Below each fixed window of a small candle lantern runs a lower rail. Five per lantern make 300,000 a year. Datum: the floor's upper face at the middle of the side; distances out are from the lantern's axis.

Left and right stand posts whose flat legs start 15.5 mm from the middle and run to 20.5 mm or more, with inner faces 39.5 mm out. The rail is fixed behind them. The 0.5 mm floor is fitted last, from below, and this rail must hold it. The floor has two slots, 11 x 1 mm, centred 12 mm either side of the middle and 39.15 mm out.

A glass pane, 36 mm wide and 2.3 mm thick, is slid up from below after painting and then stands on the floor. Guide its lower end with 0.5 mm of play at each side and in thickness. Keep the window open from 10 mm up. Hung up, the lantern puts 1.5 N on each slot.

Three jobs share one strip of 0.5 mm DC01 steel: joining the posts, guiding the glass and holding the floor.

The plate is 8 mm high, below the 10 mm limit. Its ends reach 21 mm from the middle and rise as small wings hidden behind the posts, which makes each weld lap about 5 mm wide and 7.2 mm high.

At the bottom two ears, 3 mm tall, wrap round the pane's edges. They leave 37 mm between them and a 2.8 mm seat, so the pane slides up freely. A 0.8 mm notch separates each ear from the plate, so it bends without pulling the wing.

Two tabs, 10 mm wide, go through the floor and are folded 3 mm under it. At 1.5 N each they bend at no more than 1.5 × 3.75 / 0.42 = 13 MPa. They stay straight until the floor is on. A progressive die notches the blank and bends the ears.

The model, in CadQuery:

```python
"""Sill, the lower rail. Its tabs stand straight until the floor is on.

The origin is the middle of the plate's top edge, 8 above the floor and 39.5 out:
y runs down, and z runs in towards the lantern's axis.
"""

import math
import cadquery as cq

T = 0.5  # sheet
BEND_R = 0.5
K_FACTOR = 0.38
FLOOR_Z = 22  # the floor's upper face, above the table
SILL_Z = 30  # the plate's top edge, above the table
TAB_W, TAB_L, TAB_XS = 10, 3, (-12, 12)  # the sills' tabs pass through the floor and are folded under it
GLASS_T = 2.3
SIDE_PLAY = 0.5
GLASS_SEAT = GLASS_T + 0.5  # room for the glass's scatter of 0.2 and for paint
PANE_W = 36
SILL_H = SILL_Z - FLOOR_Z
SILL_W, WING_W, WING_UP = 42, 5, 3  # its wings are the laps behind the posts
EAR_H, NOTCH_W = 3, 0.8
EAR_FLAT, EAR_LIP = PANE_W / 2 + SIDE_PLAY - BEND_R, 3.5
SEAT_FLAT = GLASS_SEAT - 2 * BEND_R  # a channel round the glass's edge
TAB_FLAT = SILL_H + T - BEND_R
OUTER_R = BEND_R + T


def sill_plate():
    plate = cq.Workplane("XY").box(SILL_W, SILL_H - EAR_H - NOTCH_W, T, centered=(True, False, False))
    middle = cq.Workplane("XY").box(2 * (EAR_FLAT - T), SILL_H, T, centered=(True, False, False))
    wings = (
        cq.Workplane("XY", origin=(0, -WING_UP / 2, 0))
        .rarray(SILL_W - WING_W, 1, 2, 1)
        .rect(WING_W, WING_UP)
        .extrude(T)
    )
    return plate.union(middle).union(wings)


def sill_ear():
    return (
        cq.Workplane("XZ", origin=(0, SILL_H, 0))
        .hLine(EAR_FLAT)
        .tangentArcPoint((OUTER_R, OUTER_R))
        .vLine(SEAT_FLAT)
        .tangentArcPoint((-OUTER_R, OUTER_R))
        .hLine(-EAR_LIP)
        .vLine(-T)
        .hLine(EAR_LIP)
        .tangentArcPoint((BEND_R, -BEND_R))
        .vLine(-SEAT_FLAT)
        .tangentArcPoint((-BEND_R, -BEND_R))
        .hLine(-EAR_FLAT)
        .close()
        .extrude(EAR_H)
    )


def sill_tab(folded):
    if not folded:
        developed = TAB_FLAT + math.pi / 2 * (BEND_R + K_FACTOR * T) + TAB_L
        return cq.Workplane("XY").box(TAB_W, developed, T, centered=(True, False, False))
    return (
        cq.Workplane("YZ")
        .hLine(TAB_FLAT)
        .tangentArcPoint((OUTER_R, OUTER_R))
        .vLine(TAB_L)
        .hLine(-T)
        .vLine(-TAB_L)
        .tangentArcPoint((-BEND_R, -BEND_R))
        .hLine(-TAB_FLAT)
        .close()
        .extrude(TAB_W / 2, both=True)
    )


folded = True

ear = sill_ear()
tab = sill_tab(folded)

sill = sill_plate().union(ear).union(ear.mirror("YZ"))
for x in TAB_XS:
    sill = sill.union(tab.translate((x, 0, 0)))

result = sill
```
